- Ends the forward stroke of a 16 mm air piston softly, 180 times a minute.
- Datum: the piston's front shoulder.
- Rod: 7.95 mm, with a groove 7.2 mm across and 1.6 mm wide starting at the shoulder. The bumper is fitted over the rod's end.
- Front wall: flat, with an 8.6 mm hole mouth around the rod. The piston must stop with its shoulder 1.5 mm short of the wall.
- Air for the return stroke enters beside the piston, from outside the bumper, and must find enough area to start it.
- Load: 141 N at 0.7 MPa.
- -10 to 60 °C, air without oil.
- 10,000 a year.

It has to stretch over the rod by 7.95 / 7.2, or 10%, and then survive constant knocks, which suits a urethane. A plain ring in TPU needs only a simple injection mould.

The 7.2 mm bore sits on the groove's floor, and the 1.5 mm thickness sets the stopping distance with 0.1 mm to spare in the groove.

The outer diameter is the free choice. At 12 mm the ring meets the wall on 0.785 x (12² - 8.6²) = 55 mm², so 141 N presses with 2.6 MPa. It also leaves the piston's face open from 12 to 16 mm, 88 mm², where air at 0.5 MPa starts the return with 44 N even if the ring seals against the wall. A wider ring would take that area away.

The part in CadQuery (millimetres):

```python
"""Bumper."""

import cadquery as cq

BUMPER_D = 12
BUMPER_BORE = 7.2
BUMPER_T = 1.5

result = (
    cq.Workplane("XY")
    .circle(BUMPER_D / 2)
    .circle(BUMPER_BORE / 2)
    .extrude(BUMPER_T)
)
```
